This part closes the front half of a small robot from below and carries its computer (250 g) and a controller board. Datum: floor under the axle's middle, x right, y forward, z up.

It rests at z 61.5 on flanges of its neighbours, with M4 screws from below at (±123.5, 41) for the side walls, (±80, −36) for the bulkhead and (±24.4, 152) for the nose. The walls' inner faces are at x ±133.5, the bulkhead's front at y −46. The nose's inside corners are (±132, 90.4), (±98.1, 130.8), (±52.2, 157.3) and (0, 166.5). Its two flanges are 30 wide, with a 3 mm outer bend radius.

M3 fixings: controller (9 and 99, 37 and 107); computer (−96.9, 34 and 114), (−11.1, 36.5 and 110.2). Both boards need at least 6 mm of air beneath. We build 40 a year for indoor use.

The neighbours already bring the flanges, so this can stay a flat plate: 1.5 mm 5052, laser-cut and powder coated, with no bends to hold in tolerance.

The outline follows the nose's facets with a 1 mm gap, so that bending errors in the nose don't stop it going in. At the nose's two flanges the inside of the bend reaches further in than that gap. I cut a 32 mm wide notch at each so that the plate lies flat on the flange.

The screws come from below with the boards already fitted above, so their nuts must be captive. Six M4 clinch nuts go into 5.4 mm holes. Eight M3 standoffs, 8 mm long and pressed in flush with the underside, leave the boards 6.5 mm of air. The load is only the boards' own weight.

The model, in OpenSCAD:

```openscad
// Floor.

$fn = 96;

SIDES = [1, -1];  // right, left
SHEET = 1.5;
FLANGE_HOLE = 11.5;
CLINCH_HOLE_M3 = 4.2;
CLINCH_HOLE_M4 = 5.4;
SEAM = 1;  // between a flat panel and the facets bent round it
HALF_W = 135;
BELLY = 60;
INNER_W = HALF_W - SHEET;
BODY_Y = -43.5;  // the body's middle
APEX = 211.5;  // from there to the nose's tip
WALL_FOOT_FLANGE = [24, 58];
BULKHEAD_Y = -47.5;
FLOOR_Z = BELLY + SHEET;
FLOOR_REAR = -43;
NOSE_TAB = 30;
SONAR_ANGLES = [10, 30, 50, 90];
FACET = INNER_W / ([for (a = SONAR_ANGLES) cos(a)] * [1, 1, 1, 1]);
CORNER_R = 3;

CONTROLLER_HOLES = [for (s = SIDES, y = [-35, 35]) [s * 45, y]];
COMPUTER_HOLES = [[-42.9, 40], [-42.9, -40], [42.9, 36.2], [42.9, -37.5]];  // PC/104: the wider pair lies beside the bus connector
CONTROLLER_AT = [54, 72];
COMPUTER_AT = [-54, 74];

FLOOR_SCREWS = [
    for (s = SIDES) [s * (HALF_W - FLANGE_HOLE), (WALL_FOOT_FLANGE[0] + WALL_FOOT_FLANGE[1]) / 2],  // wall
    for (s = SIDES) [s * 80, BULKHEAD_Y + FLANGE_HOLE]  // bulkhead
];

// The k-th corner of the nose, from its tip to the right, about the body's middle.
function corner(k) =
    k == 0 ? [0, APEX]
           : corner(k - 1) + FACET * [cos(SONAR_ANGLES[k - 1]), -sin(SONAR_ANGLES[k - 1])];

function inset_corner(k, inset) =
    let (before = k == 0 ? -SONAR_ANGLES[0] : SONAR_ANGLES[k - 1],
         after = SONAR_ANGLES[k],
         middle = (before + after) / 2)
    corner(k) - [sin(middle), cos(middle)] * inset / cos((after - before) / 2);

// The corners of the nose from its right end to its left.
function facet_corners(inset = 0) = [
    for (k = [3:-1:0]) inset_corner(k, inset),
    for (k = [1:3]) let (p = inset_corner(k, inset)) [-p[0], p[1]]
];

// The middle of the two facets beside the tip, y looking out.
module at_nose_tabs() {
    for (s = SIDES)
        translate([0, BODY_Y + APEX])
            rotate(-s * SONAR_ANGLES[0])
                translate([s * FACET / 2, 0])
                    children();
}

module holes(d, places) {
    for (p = places)
        translate(p) circle(d = d);
}

module outline() {
    nose = [for (p = facet_corners(SHEET + SEAM)) p + [0, BODY_Y]];
    offset(r = CORNER_R) offset(delta = -CORNER_R)
        polygon([
            [nose[0][0], FLOOR_REAR],
            each nose,
            [nose[len(nose) - 1][0], FLOOR_REAR]
        ]);
}

translate([0, 0, FLOOR_Z])
    linear_extrude(SHEET)
        difference() {
            outline();
            at_nose_tabs() {
                square([NOSE_TAB + 2, 7], center = true);  // room for the bends of the nose's tabs
                translate([0, -FLANGE_HOLE]) circle(d = CLINCH_HOLE_M4);
            }
            holes(CLINCH_HOLE_M4, FLOOR_SCREWS);
            translate(CONTROLLER_AT) holes(CLINCH_HOLE_M3, CONTROLLER_HOLES);
            translate(COMPUTER_AT) holes(CLINCH_HOLE_M3, COMPUTER_HOLES);
        }
```
